In our air timer a piston creeps forward against trapped air. Near the end of its stroke, something must push open a rubber duckbill valve and let the rest out at once. That is this part; one per timer, 30,000 a year.

Datum is the valve's seating face, forward positive. The valve has a 3 mm bore that narrows from 4 mm to slit lips at 7 mm; a blind pocket ends at 10.4 mm. The piston's arm carries the part on the valve's axis. At rest the arm lies from −13.7 to −8.7 mm, tapped M2.5, with a thin locknut behind it. The piston travels 4.5 mm.

The part passes through 3.5 mm holes in a plate and a diaphragm ahead of the arm. It must be through the lips at 2.7 mm of travel, and be adjustable by 0.9 mm back and 0.3 mm forward, with a screwdriver from behind. Only the rubber's light resistance loads it.

A screw with a long thin nose does the whole job: its thread sets the moment of opening, and the locknut holds it.

The nose is 1.2 mm across, so air can escape round it in the 3 mm bore. At rest its tip is 4.3 mm past the datum, which reaches the lips' end after 2.7 mm. At full travel it is at 8.8 mm, 1.6 mm short of the pocket's end.

The M2.5 shank is 11.5 mm long and narrows to the nose over 1 mm. Even at full travel that step stays just behind the valve. The thread leaves 3 mm for screwing back and about 1 mm for screwing forward, more than the adjustment asked for. One turn is 0.45 mm.

I turn it from 4.5 mm bar of 304 stainless on a sliding-head lathe, which supports the thin nose close to the tool. The 4.4 mm head is slotted and the thread rolled. Cold forming would waste less, but extruding the nose from the thread's 2.2 mm blank would take away 70% of the section, too much for 304 in one go. Both ends are rounded, which spares the rubber lips.

The model, in CadQuery:

```python
"""Dump pin. The origin is under the head, at rest 17.2 mm behind the valve's seating face; z points forward."""

import cadquery as cq

HEAD_SLOT = (0.6, 0.7)
HEAD_ROUND = 0.4
DUMP_D, DUMP_SHANK, DUMP_TIP_D, DUMP_L = 2.5, 11.5, 1.2, 21.5
DUMP_HEAD = (4.4, 1.6)


def slotted_pin(head, *shank):
    """A pin along z through (radius, z) points, under a slotted head."""
    outline = [(0, -head[1]), (head[0] / 2, -head[1]), (head[0] / 2, 0), *shank, (0, shank[-1][1])]
    slot = (
        cq.Workplane("XY", origin=(0, 0, -head[1]))
        .box(head[0] + 1, *HEAD_SLOT, centered=(True, True, False))
    )
    return (
        cq.Workplane("XZ")
        .polyline(outline)
        .close()
        .revolve(360, (0, 0, 0), (0, 1, 0))
        .faces("<Z or >Z")
        .edges()
        .fillet(HEAD_ROUND)
        .cut(slot)
    )


result = slotted_pin(DUMP_HEAD, (DUMP_D / 2, 0), (DUMP_D / 2, DUMP_SHANK), (DUMP_TIP_D / 2, DUMP_SHANK + 1), (DUMP_TIP_D / 2, DUMP_L))
```
